Nine steel needles, 0.9 x 13 mm, have to move as one in a cloth gripper. This part carries them and is exchanged with them when they are blunt.

Coordinates: x from the gripper's centre, y up from the first pin's axis, with the needles fully out.

- It is screwed against the ends of two 6 mm pins, tapped M2, at (-8.6, 0) and (27.5, -4.5).
- Needles: 30 degrees to x, pitch 5.7 mm, crossing the gripper's face (y = 9) at x = -17.5 to 28.1. Tips stand 2.5 mm above the face. Their axes lie 1.4 mm outward of the pin ends.
- Room: 2.35 mm outward from the pin ends to a wall; a face plate's underside at y = 8.2. Withdrawn, it sits 3.1 mm lower and 5.4 mm towards -x, above a fixed rib whose top is at y = 0.4, from x = -3 to 3.
- Load: 58 N out and 48 N back, at worst on one needle.
- 1,000 a year, and spares.

With 2.35 mm of room, 2 mm plate leaves 0.35 mm to the wall. 7075-T6 is laser-cut to outline, then grooved and countersunk in one clamping, and hard anodised.

The needles lie in blind grooves 1 mm wide, which leaves 0.05 mm of glue around them. Each groove's end takes the thrust. On the way back a snagged needle pulls on the bond: 48 N over about 5 mm of length and half the needle's girth, 7 mm², is 6.8 MPa. Structural epoxy holds 15 MPa or more on clean, roughened metal. The grooves are 1.1 mm deep, so the needles lie below the surface and 0.9 mm of plate stays behind them.

The rail runs from y = 4 to 7.7. That clears the rib and the face plate by 0.5 mm each. Two lugs of R3.2 reach down to the pins. Their screws are countersunk on the grooved side, because a raised head would scrape the wall.

The model, in OpenSCAD:

```openscad
// Needle bar, countersunk on its grooved face. Its plain face, z = 0, lies on the pin ends.

$fn = 96;
eps = 0.01;

NEEDLE_ANGLE = 30;
DEPTH_MAX = 2.5;
NEEDLE_D = 0.9;
NEEDLE_L = 13;
NEEDLE_COUNT = 9;
NEEDLE_PITCH = 5.7;
NEEDLE_FIRST_X = -17.5;
NEEDLE_EXITS = [for (k = [0 : NEEDLE_COUNT - 1]) NEEDLE_FIRST_X + k * NEEDLE_PITCH];
DRIVEN_PIN = [-8.6, 0];  // the first is driven, close to the needles' mean line of thrust
STEADY_PIN = [27.5, -4.5];
PIN_PLACES = [DRIVEN_PIN, STEADY_PIN];
PIN_DROP = 9;  // the driven pin below the face when the needles are fully out
BAR_T = 2;
BAR_START = -25.4;
BAR_BOTTOM = 4;
BAR_TOP = 7.7;
BAR_LUG_R = 3.2;
BAR_BLEND_R = 1;
BAR_CORNER_R = 0.3;
BAR_HOLE_D = 2.2;
BAR_COUNTERSINK_D = 4.6;
GROOVE_D = 1;
GROOVE_SINK = 0.6;  // the needle's axis lies this far under the bar's face
GROOVE_END = NEEDLE_L - NEEDLE_D / 2 - DEPTH_MAX / sin(NEEDLE_ANGLE);
GROOVE_ENDS = [for (x = NEEDLE_EXITS)
    [x - GROOVE_END * cos(NEEDLE_ANGLE), PIN_DROP - GROOVE_END * sin(NEEDLE_ANGLE)]];

// The room of a through hole that runs down from z = 0, with a countersunk mouth.
module drilling(d, depth, mouth) {
    rotate_extrude()
        polygon([
            [0, eps],
            [mouth / 2 + eps, eps],
            [d / 2, -(mouth - d) / 2],
            [d / 2, -depth - eps],
            [0, -depth - eps]
        ]);
}

// A rail with a lug under it for each guide pin.
module bar_outline() {
    end = STEADY_PIN[0] + BAR_LUG_R;
    offset(r = BAR_CORNER_R) offset(delta = -BAR_CORNER_R)
        offset(r = -BAR_BLEND_R) offset(delta = BAR_BLEND_R)
            union() {
                translate([BAR_START, BAR_BOTTOM])
                    square([end - BAR_START, BAR_TOP - BAR_BOTTOM]);
                for (p = PIN_PLACES)
                    translate(p) {
                        translate([-BAR_LUG_R, 0])
                            square([2 * BAR_LUG_R, BAR_BOTTOM - p[1]]);
                        circle(BAR_LUG_R);
                    }
            }
}

// A round-bottomed groove along +x, open upwards, with its axis at z = 0.
module groove() {
    hull()
        for (x = [0, NEEDLE_L])
            translate([x, 0, 0]) {
                sphere(d = GROOVE_D);
                cylinder(d = GROOVE_D, h = BAR_T);
            }
}

difference() {
    linear_extrude(BAR_T) bar_outline();
    for (p = GROOVE_ENDS)
        translate([p[0], p[1], BAR_T - GROOVE_SINK])
            rotate([0, 0, NEEDLE_ANGLE])
                groove();
    for (p = PIN_PLACES)
        translate([p[0], p[1], BAR_T])
            drilling(BAR_HOLE_D, BAR_T, mouth = BAR_COUNTERSINK_D);
}
```
